- Presses one edge of a vibrating screen's plastic deck onto its ledge, and shields the steel wall from workpieces, which it must not nick. It lifts out by hand.
- Datum: y from the discharge wall, z from the deck's top, x from the machine's middle.
- Across: the deck's holes end at x 229 and the wall's lining is at x 263, or 261 ahead of y 50.
- Knobs at x 248 and y 95, 355, 615, 910 and 1205 push down with 1.3 kN each, through a steel bar and rubber cushions 13 x 48 x 10 mm.
- When clamped, the cushions are squeezed by 1.5 mm and the bar's underside is at z 91. After 1 mm more, the bar must land on this part.
- The bar floats on spacers under four 4.2 mm tapping screws, at y 170, 490, 830 and 1130, which reach 17 mm down.
- Gate hub, and the tube that joins it to the hub on the other side: 28 mm in diameter, axis at y 21, z 92. The strip passes under the tube as it is taken out. Feed tray: from y 1278.
- Water at 35 °C, shop at 20 °C.
- 120 a year.

Five knobs have to hold down a deck edge over a metre long, so the strip is a tall beam, 20 x 90 mm, that spreads their 6.5 kN. UHMW-PE does not nick workpieces and wears slowly under wet media. At 120 a year it is routed from plate, with no mould.

Centred under the knobs, it leaves 9 mm to the deck's holes and 5 mm to the lining, or 3 mm ahead of y 50.

Each cushion sits in a pocket 7.5 mm deep. Squeezed to 8.5 mm, it holds the bar 1 mm above the strip, and a knob turned too far lands the bar there instead of crushing the rubber. The pockets, 16 x 68 mm, give the rubber room to bulge. The screws get 3 mm pilot holes.

The front end is cut down to 58 mm as far as y 50, which passes 20 mm under the gate's hub. The rear stops at y 1273. At 0.2 mm per metre and kelvin the strip grows 1.26 x 0.2 x 15 = 3.8 mm, within the 5 mm left to the tray.

The part in CadQuery (millimetres):

```python
"""Side strip. x = 0 is its own middle, 248 from the machine's."""

import cadquery as cq

PITCH = {4: 0.7, 5: 0.8, 6: 1, 8: 1.25, 10: 1.5, 12: 1.75, 20: 1.5}
LIP_START = 50
TRAY_FROM = 1278
GROWTH = 5  # room for the polyethylene to lengthen in warm water
STRIP_THICK, STRIP_HEIGHT, STRIP_FROM, STRIP_NOTCH, STRIP_NOTCH_RADIUS = 20, 90, 14, 32, 8
STRIP_TO = TRAY_FROM - GROWTH
BAR_SCREW_YS = (170, 490, 830, 1130)
BAR_SCREW_LENGTH = 25
BAR_SCREW_PILOT = 3
CUSHION, CUSHION_SQUEEZE, BAR_FLOAT = (13, 48, 10), PITCH[10], 1  # the spring under each knob, and the gap under the bar when it is set
CUSHION_POCKET = (68, 16)
CUSHION_SINK = CUSHION[2] - CUSHION_SQUEEZE - BAR_FLOAT
KNOB_YS = (95, 355, 615, 910, 1205)

low = STRIP_HEIGHT - STRIP_NOTCH  # passes under the gate's hub and tube
corners = [(STRIP_FROM, 0), (STRIP_TO, 0), (STRIP_TO, STRIP_HEIGHT), (LIP_START, STRIP_HEIGHT), (LIP_START, low), (STRIP_FROM, low)]
strip = (
    cq.Workplane("YZ")
    .polyline(corners)
    .close()
    .extrude(STRIP_THICK / 2, both=True)
    .edges("|X")
    .edges(cq.selectors.NearestToPointSelector((0, LIP_START, low)))
    .fillet(STRIP_NOTCH_RADIUS)
)
strip = (
    strip.copyWorkplane(cq.Workplane("XY", origin=(0, 0, STRIP_HEIGHT)))
    .pushPoints([(0, y) for y in KNOB_YS])
    .slot2D(*CUSHION_POCKET, angle=90)
    .cutBlind(-CUSHION_SINK)
)
strip = (
    strip.copyWorkplane(cq.Workplane("XY", origin=(0, 0, STRIP_HEIGHT)))
    .pushPoints([(0, y) for y in BAR_SCREW_YS])
    .hole(BAR_SCREW_PILOT, BAR_SCREW_LENGTH)
)

result = strip
```
